The body of a heater's gas tap joins a hose inlet, a flame-failure magnet, a turning spindle and an outlet. Depths count down from its top face, at the spindle's axis.

- Spindle: 9.95 mm across, 24 mm deep, pushed 4 mm, turned 90°. A 3 mm cross pin at depth 3 reaches 7.3 mm out and must stop the turn both ways. O-ring at depth 12.
- Seat, from above: 7.03 mm shank, 4 mm long; its 9.5 mm flange rests at depth 40.
- Magnet unit, from below: 9.8 mm head from depth 56, its 14 mm flange sealing on a face at depth 65 under an M16 x 1 cap.
- Hose connector: M10 x 1, 38.5 mm to one side, from above; its gas must reach the magnet's chamber.
- Outlet: port DIN 3854, M10 x 1, at depth 20, facing the other way, 25 mm out.
- Top bracket: two M3 screws, 12.5 mm each side.
- Propane, 0.7 bar; 50,000 a year.

All axes lie in one plane, which suits a hot forging in brass CW617N with a flat parting there. Round barrels on a 3 mm web give draft, and only the four end faces that are machined carry stock.

Pressure hardly matters at 0.07 MPa; threads set the walls. The main barrel is 22 mm across, which leaves 3 mm round the M16 thread, and 86 mm long.

From above, a 10 mm bore is reamed to depth 31, past the pushed spindle's end at 28. A wider mouth with a cone leads the O-ring in. A 7 mm throat at depth 40 to 44 takes the seat. From below, an 11 mm chamber holds the magnet's head.

The inlet drops to depth 51.5, where a cross drilling leads to the chamber. Its outer end is threaded M8 for a plug. A milled quarter sector, 9.5 mm deep, gives the pin its 90° and room for the push. Cross holes are drilled before reaming, so no burr stays in the bore.

The part in FreeCAD (millimetres):

```python
"""Valve body."""

import FreeCAD as App
import Part
from FreeCAD import Vector
from math import radians, tan

BARB_X = 38.5
LUG_X, LUG_THREAD, BODY_R, BODY_L, STOCK = 12.5, 7.5, 11, 86, 1
BORE_D, BORE_L, REAMED_L, THROAT_D, CHAMBER, CHAMBER_D, CHAMBER_END = 10, 40, 31, 7, 44, 11, 65
CROSS, CROSS_END, CROSS_L, TEST_D, TEST_L, INLET_D, INLET_L = 51.5, 52, 48, 8, 8, 7, 16
OUTLET = 20
OUTLET_X = -25
OUTLET_D = 3
SECTOR_R = 9
SECTOR_L = 9.5
PIN_D = 3
PORT_D, PORT_THREAD, PORT_L, MOUTH_D, SOCKET = 10, 7, 9, 7.5, (6.2, 14)
CAP_D = 16
CONE, TAPER = tan(radians(31)), tan(radians(78))  # depth over radius of a drill's point and of an olive's cone
OLIVE_CONE = [(MOUTH_D, 0), (SOCKET[0], (SOCKET[0] - MOUTH_D) / 2 * TAPER)]


def slope(angle):
    return tan(radians(angle))


TOP = App.Placement()
BOTTOM = App.Placement(Vector(0, 0, -BODY_L), App.Rotation(Vector(1, 0, 0), 180))
INLET = App.Placement(Vector(BARB_X, 0, 0), App.Rotation())
VALVE_PORT = App.Placement(Vector(OUTLET_X, 0, -OUTLET), App.Rotation(Vector(0, 1, 0), -90))
TEST_PORT = App.Placement(Vector(CROSS_END, 0, -CROSS), App.Rotation(Vector(0, 1, 0), 90))
LUGS = [  # their seams face the body's axis
    App.Placement(Vector(side * LUG_X, 0, 0), App.Rotation(Vector(0, 0, 1), 90 + side * 90)) for side in (-1, 1)
]
HALF_TURN = App.Placement(Vector(0, 0, 0), App.Rotation(Vector(0, 0, 1), 180))


def turned(profile, place=TOP):
    """Revolves the points (diameter, z) about the place's z."""
    points = [(0, profile[0][1]), *[(d / 2, z) for d, z in profile if d], (0, profile[-1][1])]
    outline = Part.makePolygon([Vector(r, 0, z) for r, z in points + points[:1]])
    solid = Part.Face(outline).revolve(Vector(0, 0, 0), Vector(0, 0, 1), 360)
    solid.Placement = place
    return solid


def drilled(body, place, *steps):
    """A stepped hole; each step is diameter, depth and the slope of its floor."""
    for d, depth, point in steps:
        body = body.cut(turned([(d, 1), (d, -depth), (0, -depth - d / 2 * point)], place))
    return body


def port(body, place, bore, depth):
    """DIN 3854 for 6 mm tube: the thread, the olive's cone and the socket for the tube's end."""
    body = drilled(body, place, (PORT_D, PORT_THREAD, 0), (PORT_D - 1, PORT_L, 0), (*SOCKET, 0), (bore, depth, CONE))
    return body.cut(turned(OLIVE_CONE, place * App.Placement(Vector(0, 0, -PORT_L), App.Rotation())))


def valve_forging():
    """Barrels on a web, parted at y = 0, with stock on the faces that are milled."""
    def barrel(profile, place):  # its ends are cones, for draft
        (d0, z0), (d1, z1) = profile[0], profile[-1]
        return turned([(0, z0 + d0 / 7), *profile, (0, z1 - d1 / 7)], place)

    # the test port's barrel touches the rim of the inlet's, whose stem is therefore two faces that meet at y = 0
    inlet = barrel([(17, STOCK), (17, -INLET_L), (13, -INLET_L - 4), (13, -CROSS - 6)], INLET * HALF_TURN)
    half_stem = Part.makeCylinder(
        13 / 2, CROSS + 6 - INLET_L - 4, Vector(BARB_X, 0, -CROSS - 6), Vector(0, 0, 1), 180
    )
    body = (
        barrel([(2 * BODY_R, STOCK), (2 * BODY_R, -BODY_L - STOCK)], TOP)
        .fuse(inlet.fuse(half_stem))
        .fuse(barrel([(12, STOCK), (12, -CROSS_END)], TEST_PORT * HALF_TURN))
        .fuse(barrel([(16, STOCK), (16, OUTLET_X)], VALVE_PORT))
    )
    for lug in LUGS:
        body = body.fuse(barrel([(9, STOCK + 0.3), (9, -OUTLET + 2)], lug))
    section = [(-1.5, -CROSS), (1.5, -CROSS), (1.5, -4), (0, -3.5), (-1.5, -4), (-1.5, -CROSS)]
    web = Part.Face(Part.makePolygon([Vector(0, y, z) for y, z in section])).extrude(Vector(BARB_X, 0, 0))
    return body.fuse(web)


def stop_sector():
    edge = -PIN_D / 2
    end = (SECTOR_R**2 - edge**2) ** 0.5
    middle = SECTOR_R / 2**0.5
    corner, start, stop = Vector(edge, edge, 0), Vector(end, edge, 0), Vector(edge, end, 0)
    outline = Part.Wire([
        Part.makeLine(corner, start),
        Part.Arc(start, Vector(middle, middle, 0), stop).toShape(),
        Part.makeLine(stop, corner),
    ])
    sector = Part.Face(outline).extrude(Vector(0, 0, -SECTOR_L))
    upright = [e for e in sector.Edges if e.BoundBox.ZLength > SECTOR_L / 2]
    return sector.makeFillet(1.5, upright)


milled = Part.makeBox(
    CROSS_END - OUTLET_X, 4 * BODY_R, BODY_L, Vector(OUTLET_X, -2 * BODY_R, -BODY_L)
)
body = valve_forging().common(milled)
body = body.cut(turned([(CHAMBER_D, 0), (CHAMBER_D, -SECTOR_L), (0, -SECTOR_L - CHAMBER_D / 2 * slope(60))]))  # lead-in for the O-ring
body = drilled(body, TOP, (BORE_D, REAMED_L, 0), (BORE_D - 0.2, BORE_L, 0), (THROAT_D, CHAMBER, 0))
body = drilled(body, BOTTOM, (CAP_D, BODY_L - CHAMBER_END - 2, 0), (CAP_D - 1, BODY_L - CHAMBER_END, 0), (CHAMBER_D, BODY_L - CHAMBER, 0))
body = body.cut(stop_sector())
body = port(body, VALVE_PORT, OUTLET_D, -OUTLET_X - 3)
body = drilled(body, INLET, (PORT_D, INLET_L - 2, 0), (PORT_D - 1, INLET_L, CONE), (INLET_D, CROSS - 1, CONE))
body = drilled(body, TEST_PORT, (TEST_D, TEST_L + 1, 0), (TEST_D - 1, CROSS_L, CONE))
for lug in LUGS:
    body = drilled(body, lug, (3, LUG_THREAD, 0), (2.5, LUG_THREAD + 1.5, CONE))

result = body
Part.show(result)
```
